Turning a terminal cover by hand must also turn a flat contact bar beneath it, while the bar stays free to move up and down. From the contact plane on the turning axis, the bar is 4.2 mm wide and 1.2 thick, with its underside 0.2 up and rising as far as 1.8. Under the bar the case has two fixed decks, their tops in the contact plane. On the bar stands a spring 6.6 mm across that needs 9 mm of length at the low position and pushes with up to 22 N. The roof lies from 10.2 to 12.2 and has an 11.3 mm hole, split across its middle so that the part can be laid in. The cover's underside is at 12.4; its plate is 1.4 thick with two 2.6 mm holes, 4 mm either side of the axis in line with the bar's length, countersunk to 4.4. Torque reaches 0.45 N m, and 6,000 are made yearly.

The part is bearing, spring housing and driver in one, which suits a small moulding in PC V0. An 11 mm journal runs in the roof's hole. Below it a 14 mm flange, 1.5 thick, takes the spring's upward push, and the split roof traps it without a fastener.

The lower end is a cup with a 7.2 mm bore for the spring, closed by 2 mm of plastic at the top. A slot 4.4 mm wide across the cup makes a fork that turns the bar with little play. It runs high enough for the bar's full 1.6 mm lift.

Two 2.5 mm pegs drive the cover. At 0.45 N m each carries about 56 N, or 11 MPa in shear. They are moulded long and heat staked into the countersinks, flush with the plate. The fork ends 0.3 mm above the contact plane, so it can rest there and take the staking force.

The model, in build123d:

```python
"""Pivot, drawn staked, with the contact plane at z = 139 and the bar along y. As moulded, its pegs are longer by what their heads take. While they are staked, its fork stands on the decks."""

from build123d import *

DRAFT, PLAY, FIT = 0.5, 0.2, 0.3
WALL = 2
HEAD_TOP = 151.2
ROOF_Z = HEAD_TOP - WALL
ENTRY_Z = 139
COVER_TOP = 153
COVER_T = 1.6
LABEL_T = 0.2
COVER_UNDER = COVER_TOP - COVER_T
LABEL_Z = COVER_TOP - LABEL_T
PIVOT_D, FLANGE_D, FLANGE_T, FLANGE_Z = 11, 14, 1.5, ROOF_Z - PLAY / 2
CUP_D, CUP_Z = 7.2, COVER_UNDER - WALL
PEG_D, PEG_Y, STAKE_D = 2.5, 4, 4.4
SINK_H = (STAKE_D - PEG_D) / 2
BRIDGE_T = 1.2
BRIDGE_WAIST = 4.2
BRIDGE_LIFT = 1.6
DIMPLE_H = 1
DETENT = 0.8
BRIDGE_Z = ENTRY_Z - DETENT + DIMPLE_H
SPRING_Z = BRIDGE_Z + BRIDGE_T
staked = True

spread, foot = STAKE_D / PEG_D, ENTRY_Z + FIT
with BuildPart() as pivot:
    with BuildSketch(Plane.XY.offset(FLANGE_Z)):
        Circle(FLANGE_D / 2)
    extrude(amount=-FLANGE_T)
    chamfer(pivot.edges().group_by(Axis.Z)[-1], FLANGE_T / 3)
    for end in (COVER_UNDER, foot):
        with BuildSketch(Plane.XY.offset(FLANGE_Z - FLANGE_T)):
            Circle(PIVOT_D / 2)
        extrude(amount=end - FLANGE_Z + FLANGE_T, taper=DRAFT)
    with BuildSketch(Plane.XY.offset(foot)):
        Circle(CUP_D / 2)
    extrude(amount=CUP_Z - foot, taper=DRAFT, mode=Mode.SUBTRACT)
    with BuildSketch(Plane.XY.offset(foot)):
        Rectangle(BRIDGE_WAIST + PLAY, FLANGE_D)
    extrude(amount=SPRING_Z + BRIDGE_LIFT - foot, taper=DRAFT, mode=Mode.SUBTRACT)
    with BuildSketch(Plane.XY.offset(COVER_UNDER)), GridLocations(1, 2 * PEG_Y, 1, 2):
        Circle(PEG_D / 2)
    extrude(amount=LABEL_Z - COVER_UNDER + (0 if staked else SINK_H * (spread ** 2 + spread - 2) / 3))
    if staked:
        with Locations((0, 0, LABEL_Z - SINK_H / 2)), GridLocations(1, 2 * PEG_Y, 1, 2):
            Cone(PEG_D / 2, STAKE_D / 2, SINK_H)

result = pivot.part
```
